This piece joins a gearmotor's output shaft to a plastic mower wheel on an outdoor robot, and passes up to 20 N m in both directions. Take the wheel's inner face as datum. The 12 mm shaft ends 3.5 mm behind it and has a 15 mm shoulder 30 mm behind it. A 4 × 4 × 20 mm key, centred 17 mm behind the face, stands 1.6 mm out of the shaft. A centring plug for the wheel is screwed to the shaft's end; its flange, 20 mm across and 2.8 mm thick, must not stand past the datum. The wheel takes four M6 bolts on a 56 mm circle, and its face there is 78 mm across. Two are needed a year.

At 20 N m the key pushes with 20 / 0.006 = 3.3 kN. Its straight 16 mm bears on 1.6 mm of height, which makes 130 MPa, reversing each time the robot does. C45 steel stands that, and it turns and broaches well.

The flange is 72 × 5 mm and carries the four 6.6 mm bolt holes on their 56 mm circle, with 4.7 mm of steel outside them. Behind it a 28 mm boss runs back to the shaft's shoulder, 30 mm in all, so the hub covers the whole key.

A recess 20 mm across and 3 mm deep takes the plug's flange and leaves it 0.2 mm below the face. The flange then pulls the hub against the shoulder, and the wheel still seats flat. An M5 set screw over the key, 17 mm from the face, takes out its rattle. Zinc plating keeps off rust.

The part in build123d (millimetres):

```python
"""Wheel hub."""

from math import cos, radians, sin
from build123d import *

CLEAR = {3: 3.4, 4: 4.5, 5: 5.5, 6: 6.6, 8: 9}  # clearance holes by thread
LEAD_IN = 0.4
WHEEL_PCD = 56
AXLE_D = 12
KEY = 4
HUB_D, HUB_T, HUB_BOSS, HUB_L, HUB_SET = 72, 5, 28, 30, 17
HUB_RECESS = 20
HUB_RECESS_T = 3
UP = (Align.CENTER, Align.CENTER, Align.MIN)
X = Vector(1, 0, 0)
Z = Vector(0, 0, 1)


def circle(pcd, count, start=0):
    return [(pcd / 2 * cos(radians(start + 360 * k / count)), pcd / 2 * sin(radians(start + 360 * k / count))) for k in range(count)]


def section(points):
    """Half section of a round piece, (radius, z), to be revolved about z."""
    with BuildSketch(Plane.XZ) as sketch:
        Polygon(*points, align=None)
    return sketch.sketch


def drilled(blank, holes):
    """holes: (mouth, direction, diameter, depth, tapped); a tapped hole is drawn at its thread's diameter."""
    with BuildPart() as piece:
        add(blank)
        for mouth, way, d, depth, tapped in holes:
            with Locations(Plane(mouth, z_dir=way)):
                Cylinder(d / 2, depth, align=UP, mode=Mode.SUBTRACT)
    return piece.part


KEYWAY_TO = AXLE_D / 2 + 1.8
HUB_HOLES = [((x, y, 0), Z, CLEAR[6], HUB_T, False) for x, y in circle(WHEEL_PCD, 4, 45)] + [((HUB_BOSS / 2, 0, HUB_SET), -X, 5, HUB_BOSS / 2 - KEYWAY_TO + 0.5, True)]

bore, recess, flange, boss = AXLE_D / 2, HUB_RECESS / 2, HUB_D / 2, HUB_BOSS / 2
with BuildPart() as hub:
    revolve(section([(bore, HUB_RECESS_T), (recess, HUB_RECESS_T), (recess, LEAD_IN), (recess + LEAD_IN, 0), (flange, 0), (flange, HUB_T), (boss, HUB_T), (boss, HUB_L - 1), (boss - 1, HUB_L),
                     (bore + LEAD_IN, HUB_L), (bore, HUB_L - LEAD_IN)]), Axis.Z)
    Box(KEYWAY_TO, KEY, HUB_L, align=(Align.MIN, Align.CENTER, Align.MIN), mode=Mode.SUBTRACT)

result = drilled(hub.part, HUB_HOLES)
```
